Behind a service door, a quarter-turn lock swings this part over the back of a fixed steel stop. The lock's shank is 8 mm square and ends in an M5 screw that holds the part on. The stop's edge runs 20 mm from the shank's axis, and its back is 0.2 mm from the part's near face when the door is fully shut. The stop is 2 mm thick and lies against the inside of the shut door. The nut that holds the lock sits on that same inside face, round the shank; it is 27 mm across flats and 5 mm thick. Rubber buffers and a bent door can leave the door about 2 mm ajar, and turning the handle has to draw it in. When open, the part must swing clear of the stop. Left and right doors turn opposite ways. Mud and vibration are usual; 240 a year.

Turning has to do the pulling, so the cam needs a ramp on the edge that meets the stop first. The doors turn opposite ways, so I put a ramp on both long edges, and one part fits either door.

Each ramp falls 2.5 mm at 20 degrees, which catches a door standing 2 mm ajar. That leaves 1.5 mm of thickness at the edge and a flat 8 mm wide along the middle, which holds the door once it is home.

The blank is 4 mm S235, laser-cut, and the ramps are ground. It reaches 34 mm from the shank, 14 mm of it behind the stop. It is 22 mm wide, so when turned away it stays 9 mm clear of the stop's edge. The square hole is 8.2 mm, a slip fit on the shank. Zinc plating keeps the rubbing faces from rusting.

The cam is flat, so it has to lie behind the lock's nut. On the bare stop its near face would be 2 + 0.2 = 2.2 mm behind the door's inside, where the nut stands 5 mm, and the two would overlap by 2.8 mm. I therefore ask the stop's designer for a 4 mm plate, 20 x 80 mm, welded to the stop's back, flush with its edge and centred on the shank's height, and the lock's designer for a neck and shank 4 mm longer. That puts the near face 6.2 mm behind the door's inside, still 0.2 mm from what it bears on, and 1.2 mm clear of the nut. The cam can't be fitted without both.

The part in build123d (millimetres):

```python
"""Lock cam."""

from functools import cache
from math import acos, radians, sin, tan
from build123d import *

SIDES = (-1, 1)  # the cam's long edges, at -Y and +Y


def closed(runs):
    """A wire of arcs (start, middle, end) and corners (point,), joined by straight lines."""
    edges = []
    for run, following in zip(runs, runs[1:] + runs[:1]):
        if len(run) == 3:
            edges.append(Edge.make_three_point_arc(*run))
        if (Vector(run[-1]) - Vector(following[0])).length > 1e-6:
            edges.append(Edge.make_line(run[-1], following[0]))
    return Wire(edges)


def fill(wire, mode):
    face = Face(wire)
    add(face if face.normal_at().Z > 0 else -face, mode=mode)


def outline(corners, mode=Mode.ADD):
    """A polygon of corners (x, y) or (x, y, radius)."""
    runs = []
    for k, corner in enumerate(corners):
        here = Vector(corner[:2])
        if len(corner) < 3 or not corner[2]:
            runs.append((here,))
            continue
        back, on = ((Vector(corners[(k + step) % len(corners)][:2]) - here).normalized() for step in (-1, 1))
        half, r = acos(back.dot(on)) / 2, corner[2]
        runs.append((here + back * (r / tan(half)), here + (back + on).normalized() * (r / sin(half) - r), here + on * (r / tan(half))))
    fill(closed(runs), mode)


cam_t = 4
cam_half = 11
cam_lead = 2.5
cam_ramp = 20


@cache
def make_lock_cam():
    """A ramp on each edge draws in a door that stands ajar."""
    with BuildPart() as cam:
        with BuildSketch():
            outline([(-cam_half, -cam_half, 10), (34, -cam_half, 2), (34, cam_half, 2), (-cam_half, cam_half, 10)])
            Rectangle(8.2, 8.2, mode=Mode.SUBTRACT)
        extrude(amount=cam_t)
        with BuildSketch(Plane.YZ):
            for s in SIDES:
                outline([(s * cam_half, cam_t - cam_lead), (s * cam_half, cam_t), (s * (cam_half - cam_lead / tan(radians(cam_ramp))), cam_t)])
        extrude(amount=40, both=True, mode=Mode.SUBTRACT)
    return cam.part


result = make_lock_cam()
```
